Cables cross above the drive chains inside our robot's hull, and they must not sag into them. Design a cover for one chain that also fits the other side of the hull, where studs and ribs are mirrored left to right and the chain is shorter. That makes 300 a year.

Measure from the wall's inner face and from the midpoint between two M5 studs on it. The studs are 137 mm forward and rearward, 10 mm long, with a welding flange 6.5 mm across and 1 mm high. Their nuts sit on washers 15 mm across and 2 mm thick. The chain runs 69 to 86 mm from the wall. Its top is 27 mm below the studs, and its rear end about 150 mm rearward. Cover it from 150 mm forward to that end.

Upright wall ribs, 4 mm thick and up to 12.3 mm deep at this height, stand 108 mm forward, and 42 and 98 mm rearward.

The cover carries cables, and a hand may press its free edge with 40 N. The hull is dry.

A light shelf over the chain is enough, because cables only come from above. I fold it from 2 mm 5052 aluminium as an L, 320 mm long. It reaches 92 mm from the wall, 6 mm past the chain, and its underside is about 12 mm above it.

The 26 mm upstand goes on the studs. Its holes are 7.5 mm, so the sheet passes over the studs' welding flanges and lies flat on the wall. Sheet and washer leave 6 mm of each stud. A full-height M5 lock nut is up to 6.8 mm high, so I ask the hull's designer for low ones, 5 mm high.

A notch 228 mm long and 21 mm deep clears the ribs by at least 8 mm in depth and 4 mm in length. I centre it, so that the same piece turns round for the mirrored side. It leaves two 46 mm tabs at the wall. With 40 N at the middle of the free edge each takes 1,840 Nmm. Across a hole, with 38.5 mm of metal left, that is 72 MPa, below this alloy's yield of about 190 MPa. Pressed at a corner, one tab takes nearly all of the 3,680 Nmm. That is 143 MPa, which it also bears. This case sets the thickness: in 1.5 mm sheet it would be about 255 MPa, a third too much, and the tab would yield.

The part in CadQuery (millimetres):

```python
"""Chain guard. A shelf over the chain, which keeps the cables off it; Y points inboard from the wall, and Z up from the shelf's underside, 15 below the studs."""

import cadquery as cq

SIDES = (-1, 1)  # left, right
BEND_R = 2  # inside radius
WALL_RIB_DEPTH = 18
CHAIN_GUARD_LENGTH = 320
CHAIN_GUARD_WIDTH = 92
CHAIN_GUARD_T = 2  # one tab alone bears a hand on the shelf's corner
GUARD_STUDS, GUARD_NOTCH = [(s * 137, 15) for s in SIDES], 228
STUD_FLANGE = 6.5

bend = BEND_R + CHAIN_GUARD_T  # outside radius

guard = (
    cq.Workplane("YZ")
    .moveTo(0, 26)
    .lineTo(0, bend)
    .tangentArcPoint((bend, 0), relative=False)
    .lineTo(CHAIN_GUARD_WIDTH, 0)
    .lineTo(CHAIN_GUARD_WIDTH, CHAIN_GUARD_T)
    .lineTo(bend, CHAIN_GUARD_T)
    .tangentArcPoint((CHAIN_GUARD_T, bend), relative=False)
    .lineTo(CHAIN_GUARD_T, 26)
    .close()
    .extrude(CHAIN_GUARD_LENGTH / 2, both=True)
)
guard = guard.cut(cq.Workplane().box(GUARD_NOTCH, 2 * (WALL_RIB_DEPTH + 3), 60))  # clears the wall's ribs
guard = (
    guard.copyWorkplane(cq.Workplane("XZ"))
    .pushPoints(GUARD_STUDS)
    .circle(STUD_FLANGE / 2 + 0.5)
    .cutThruAll()
)

result = guard
```
